A small toy quadcopter stands on two plastic runners, which slide and scratch on a table. Each needs two non-slip feet.
- Each foot goes into a pocket in the runner's underside, 3.7 x 11.7 mm, 1 mm deep, with corners of 1.55 mm radius.
- It must keep the plastic at least 0.8 mm off the table.
- It carries a quarter of a 126 g craft at rest, and must stay in place through landings and sideways scuffs.
- Fitted by hand, with no time for glue to set.
- 400,000 a year, at the lowest cost.

Rubber gives the grip, and a flat shape with straight sides can be blanked from strip with a steel-rule die, so it needs no mould.

The pad is 4 x 12 mm with 1.7 mm corners, 0.3 mm larger than the pocket each way. That squeeze holds it without glue. More would make it bulge out of a pocket only 1 mm deep.

At 2 mm thick, half of it sits in the pocket and 1 mm stands out, which keeps the runner off the table. At rest it carries 0.126 x 9.81 / 4 = 0.31 N on about 45 mm², so it hardly compresses. Both faces are alike, so it can't go in upside down. Whether it stays in after many scuffs is to be tested.

CAD program (CadQuery, mm):

```python
"""Skid pad."""

import cadquery as cq

PAD_SIZE = (4, 12)
PAD_R = 1.7
PAD_T = 2

result = (
    cq.Workplane("XY")
    .box(*PAD_SIZE, PAD_T, centered=(True, True, False))
    .edges("|Z")
    .fillet(PAD_R)
)
```
